Under a camera drone hang two parallel bars on which gimbals are clamped. Gimbal clamps in the trade fit 10 mm round tube, so that diameter stands. Distances are from the hub's centre, forward positive.

Each bar is held in two rubber grommets of 9.7 mm bore, at +32 and −32. The camera's tray is clamped at +42 and +74, and three more clamps for accessories sit at +100, +117 and +134. Leave some length beyond the outer fittings, so that they can be shifted for trim. All clamps slide on from the front.

The load is 12 N for both bars together, which is a 0.4 kg camera at 3 g; assume that it may hang at the foremost clamp. The ends stay open and hands touch them. Build 2,000 a year.

With the diameter given, what remains is wall, length and ends. I saw the rail from 10 × 1 mm aluminium tube.

The worst load is 6 N a rail at +134, which is 102 mm ahead of the front grommet. The tube's section modulus is 58 mm³, so it sees 6 × 102/58 = 11 MPa. Strength is no issue, and a thicker wall would only add weight; this rail weighs about 18 g.

The length is 230 mm, from +163 to −67. That leaves 29 mm ahead of the foremost clamp and 35 mm behind the rear grommet, so the rail can slide for trim and still stay in both grommets.

There are no holes: clamps and grommets grip the plain surface, so every fitting can go anywhere along it. Both ends are faced and chamfered 0.3 mm inside and out, because fingers meet them and a sharp edge would cut the grommets when the rail is pushed in. Black anodising protects the surface from the clamps and the weather.

The model, in CadQuery:

```python
"""Rail. Both ends stay open, so they are chamfered inside and out.
z = 0 is the front end, 163 ahead of the hub's centre; Z runs rearward."""

import cadquery as cq

RAIL_D = 10
TUBE_WALL = 1
EDGE_BREAK = 0.3  # on turned edges that a hand meets
RAIL_L = 230

rail = (
    cq.Workplane("XY")
    .circle(RAIL_D / 2)
    .circle(RAIL_D / 2 - TUBE_WALL)
    .extrude(RAIL_L)
    .edges("%CIRCLE")
    .chamfer(EDGE_BREAK)
)

result = rail
```
